- Covers the track on one side of a pool robot and holds the ends of both roller axles.
- Measure from the robot's middle at floor level: x forward, y outward, z up.
- Axles: fixed, 10 mm, at x ±194, z 54, ending at y 222.5. Each roller wheel's hub ends at y 205.5, its 68 mm rim at y 216. Cleats pass round the wheel at 38.2 mm radius.
- Drive pulley: 16 mm hub at x 0, z 116.5, ending at y 222.6. Cleats pass round it at 30.2 mm radius and must not lift by more than 2 mm.
- Mounting posts: end at y 214, at x ±62, z 105 and ±102, 48. The upper two have 7.5 mm recesses 2 mm deep, one of them slotted; all take 4.2 mm screws. Guide wheels with 11 mm bores turn on the upper two, and on one side of the robot a foam float sits on the lower two; they end at y 213.7, and this part keeps them on.
- Track: y 184 to 213.5, leaving the cover at both ends.
- Cord: 9 mm, enters at x 0, z 161.
- Bumper underside: z 167 in the middle, 154 at the ends. Stay within y 260.
- At stall, 250 N of pull in one run of the track; two runs pull on each roller wheel, so up to 500 N on an axle end, plus the track's own tension; knocks, sun, pool water.
- 40,000 a year, one design for both sides.

The axle ends fix the depth of this part. A 17 mm deep socket takes 500 N over about 10 x 16 mm, or 3.1 MPa, which leaves room for the track's tension in moulded ABS without an insert. ABS also takes a textured face; its weathering in sun needs a test.

One 3 mm shell combines a low tray over the rollers with a hood that rises over the pulley. Its outside is at y 226. The hood is open at its ends where the track comes out, and a notch in its top admits the cord.

Inside, a 16.3 mm bore supports the pulley hub, and an arch stands 1 mm over the cleats to keep the track's teeth engaged. Two 7.4 mm spigots locate the cover on the upper posts. The screw holes are 5.2 mm, so spigots rather than screws set the position. Screw heads lie in 10 mm wells. Ribs 2 mm thick stiffen the broad face.

CAD program (CadQuery, mm):

```python
"""Side cover."""

import math
import cadquery as cq

WALL = 3
DRAFT = 0.6
PLAY = 0.15
COVE = 1.5
ROOT_COVE = 0.8
SHUT_DRAFT = 3.5  # where steel shuts on steel
ROLLER_X, ROLLER_Z = 194, 54
AXLE_D = 10
AXLE_SOCKET = 17
TRACK_THICK = 3
CLEAT_HIGH = 4
TRACK_GRIP = 0.7  # every rim stands so far into the free track, which is stretched on by 8 mm
MODULE = 4
WHEEL_TEETH = 16
PULLEY_TEETH = 12
WHEEL_R = MODULE * WHEEL_TEETH / 2
PULLEY_R = MODULE * PULLEY_TEETH / 2
GUIDE_X, GUIDE_Z, DRIVE_Z = 62, 105, 116.5
KEEPER_GAP, KEEPER_SPAN, KEEPER_Y = 1, 70, 196  # over the cleats on the pulley
PULLEY_HUB_D = 16
COVER_SCREWS = ((GUIDE_X, GUIDE_Z), (102, 48))
POST_Y = 214
SPIGOT_D = 7.4
SPIGOT_HIGH = 1.8
COARSE_HOLE_D = 5.2
COVER_Y, COVER_LIP_Y, COVER_RIM_Y, COVER_END_R, COVER_ROUND, TRAY_ROUND = 226, 190, 217, 25, 11, 2.5
COVER_HUMP = ((212, 66), (212, 102, 14), (122, 102, 15), (0, 211, 144))
CORD_Z = 161
Z = cq.Vector(0, 0, 1)
SIGNS = (1, -1)


def tan(degrees):
    return math.tan(math.radians(degrees))


def polar(radius, degrees):
    return radius * math.cos(math.radians(degrees)), radius * math.sin(math.radians(degrees))


def outline(sketch, corners, inset=0.0):
    """A closed wire through corners (u, v) or (u, v, radius), drawn in by inset."""
    flat = [cq.Vector(c[0], c[1]) for c in corners]
    hand = math.copysign(1, sum(a.cross(b).z for a, b in zip(flat, flat[1:] + flat[:1])))
    for k, corner in enumerate(flat):
        come = (corner - flat[k - 1]).normalized()
        go = (flat[(k + 1) % len(flat)] - corner).normalized()
        here = corner + Z.cross(come + go) * (hand * inset / (1 + come.dot(go)))
        run = [here]
        if len(corners[k]) == 3:
            radius = max(corners[k][2] - inset * math.copysign(1, hand * come.cross(go).z), 0.2)
            half = math.acos(come.dot(go)) / 2
            run = [
                here - come * (radius * math.tan(half)),
                here + (go - come).normalized() * (radius * (1 / math.cos(half) - 1)),
                here + go * (radius * math.tan(half)),
            ]
        sketch = sketch.lineTo(run[0].x, run[0].y) if k else sketch.moveTo(run[0].x, run[0].y)
        if len(run) == 3:
            sketch = sketch.threePointArc((run[1].x, run[1].y), (run[2].x, run[2].y))
    return sketch.close()


def box(u0, u1, v0, v1, *radius):
    return [(u0, v0, *radius), (u1, v0, *radius), (u1, v1, *radius), (u0, v1, *radius)]


def both_ways(half):
    """The corners of an outline that is symmetric about u = 0, from those of its right half."""
    return [*half, *((-c[0], *c[1:]) for c in reversed(half) if c[0])]


def slab(start, end, corners, draft, inset=0.0):
    """An outline of (x, z) corners that runs along y and narrows toward the end."""
    first = outline(cq.Workplane("XZ", origin=(0, start, 0)), corners, inset)
    last = outline(cq.Workplane("XZ", origin=(0, end, 0)), corners, inset + abs(end - start) * tan(draft))
    return cq.Workplane(obj=cq.Solid.makeLoft([first.val(), last.val()], True))


def turned(profile, at):
    """A profile of (radius, height) corners, revolved about the axis through at; its height runs along -y."""
    plane = cq.Plane(origin=at, xDir=(1, 0, 0), normal=(0, 0, -1))
    return outline(cq.Workplane(plane), profile).revolve(360, (0, 0, 0), (0, 1, 0))


def peg(at, diameter, length, draft=DRAFT):
    """A boss, pin or cored hole that narrows from its root."""
    return turned([(0, 0), (diameter / 2, 0), (diameter / 2 - length * tan(draft), length), (0, length)], at)


def boss(at, diameter, length, draft=DRAFT):
    """A peg that stands on a flat wall, with a cove at its root."""
    r = diameter / 2
    return turned([(0, -0.5), (r + ROOT_COVE + 0.2, -0.5), (r + ROOT_COVE + 0.2, 0), (r, 0, ROOT_COVE), (r - length * tan(draft), length), (0, length)], at)


def locator(at):
    """A spigot that stands on a boss."""
    r = SPIGOT_D / 2
    return turned([(0, -0.5), (r, -0.5), (r, SPIGOT_HIGH - 0.5), (r - 0.5, SPIGOT_HIGH), (0, SPIGOT_HIGH)], at)


def mirrored(places):
    return [(s * x, z) for x, z in places for s in SIGNS]


def rim_radius(radius):
    """Of a wheel, from the radius of the track's middle on it."""
    return radius - TRACK_THICK / 2 + TRACK_GRIP


def cover_hood(depth=0.0):
    """The cover's roof over the track, with its hump."""
    hood = slab(COVER_LIP_Y - depth, COVER_Y - depth, both_ways(COVER_HUMP), 1.5, depth * (1 - tan(1.5)))
    return hood.faces(">Y").edges("not <Z").fillet(COVER_ROUND - depth)


def cover_tray(depth=0.0):
    ends = box(-ROLLER_X - COVER_END_R, ROLLER_X + COVER_END_R, ROLLER_Z - COVER_END_R, ROLLER_Z + COVER_END_R, COVER_END_R - 0.1)
    tray = slab(COVER_RIM_Y - depth, COVER_Y - depth, ends, 2, depth * (1 - tan(2)))
    return tray.faces(">Y").edges().fillet(COVE if depth else TRAY_ROUND)


def track_keeper():
    """An arch over the pulley: the cleats meet it long before the teeth can leave their grooves."""
    r, long = rim_radius(PULLEY_R) + TRACK_THICK + CLEAT_HIGH + KEEPER_GAP, COVER_Y - WALL + 0.5 - KEEPER_Y
    ring = turned([(r, 0), (r + 2.4, 0), (r + 2.4 - long * tan(0.53), long), (r + long * tan(0.53), long)], (0, KEEPER_Y + long, DRIVE_Z))
    x, z = polar(60, 90 - KEEPER_SPAN)
    return ring.intersect(slab(KEEPER_Y + long, KEEPER_Y, both_ways([(0, DRIVE_Z), (x, DRIVE_Z + z), (x, DRIVE_Z + 60)]), DRAFT))


def cover_span():
    """The hood ends where the tracks come out; the mould's halves shut on each other there."""
    return slab(COVER_LIP_Y - 1, COVER_Y + 1, both_ways([(ROLLER_X + 5.5, ROLLER_Z + 17), (ROLLER_X + 17.5, 104), (ROLLER_X + 17.5, 200)]), SHUT_DRAFT)


def cord_way(r):
    return peg((0, COVER_Y + 1, CORD_Z + 2.5), 2 * r, 42, 0.6 if r < 9 else 0.7)


inside = COVER_Y - WALL
screws = mirrored(COVER_SCREWS)

# the shell
room = (
    cover_hood(WALL)
    .intersect(cover_span())
    .union(cover_tray(WALL))
    .union(
        cq.Workplane("XY", origin=(0, COVER_RIM_Y - 1, ROLLER_Z))
        .box(2 * ROLLER_X, inside - COVER_RIM_Y + 1, 30, centered=(True, False, False))
    )
    .cut(cord_way(10.8))
)
cover = cover_hood().intersect(cover_span()).union(cover_tray()).cut(room)

# what is cut from the hood: room for the track, and the corners of its lip
over_track = slab(COVER_LIP_Y - 5, COVER_RIM_Y, box(-260, 260, -10, ROLLER_Z + WHEEL_R + TRACK_THICK / 2 + CLEAT_HIGH + 2.6), SHUT_DRAFT)
corner = (
    cq.Workplane("XY", origin=(0, 0, 80))
    .polyline([
        (ROLLER_X + 2, COVER_LIP_Y - 2),
        (260, COVER_LIP_Y - 2),
        (260, COVER_RIM_Y),
        (ROLLER_X + 4 + COVER_RIM_Y - COVER_LIP_Y, COVER_RIM_Y),
    ])
    .close()
    .extrude(120)
)
cover = cover.cut(over_track).cut(corner).cut(corner.mirror("YZ")).cut(cord_way(8))

# screw posts, keeper, axle sockets and the pulley's hub
for x, z in screws:
    cover = cover.union(boss((x, inside, z), 15, inside - POST_Y))
for s in SIGNS:
    cover = cover.union(locator((s * GUIDE_X, POST_Y, GUIDE_Z)))
cover = cover.union(track_keeper())
for s in SIGNS:
    cover = cover.union(boss((s * ROLLER_X, inside, ROLLER_Z), 17, AXLE_SOCKET))
cover = cover.union(boss((0, inside, DRIVE_Z), PULLEY_HUB_D + 5.6, 9))

# ribs
ribs = [box(-ROLLER_X + 10, ROLLER_X - 10, 59, 61)]
ribs += [box(x - 1, x + 1, 31, top) for x, top in ((-150, 92), (-40, 146), (40, 146), (150, 92))]
for corners in ribs:
    cover = cover.union(slab(inside + 1, COVER_RIM_Y + 0.5, corners, DRAFT))

# holes
for x, z in screws:
    cover = cover.cut(peg((x, COVER_Y + 1, z), 10.2, COVER_Y - POST_Y - 2))
    cover = cover.cut(peg((x, POST_Y + WALL + 1, z), COARSE_HOLE_D, 7))
for (x, z), d, deep in (
    *(((s * ROLLER_X, ROLLER_Z), AXLE_D + PLAY, AXLE_SOCKET) for s in SIGNS),
    ((0, DRIVE_Z), PULLEY_HUB_D + 2 * PLAY, 9),
):
    cover = cover.cut(turned([(0, 0), (d / 2, 0), (d / 2 + deep * tan(0.53), deep - 0.7), (d / 2 + 0.9, deep), (0, deep)], (x, inside, z)))


def round_arch(edge):
    """The arch's root; the hood's own rounding begins just outside it, at 33.74."""
    p = edge.positionAt(0.5)
    return abs(p.y - inside) < 0.01 and p.z > DRIVE_Z and 31 < math.hypot(p.x, p.z - DRIVE_Z) < 33.67


cover = cover.edges().filter(round_arch).fillet(ROOT_COVE)  # round the arch

result = cover
```
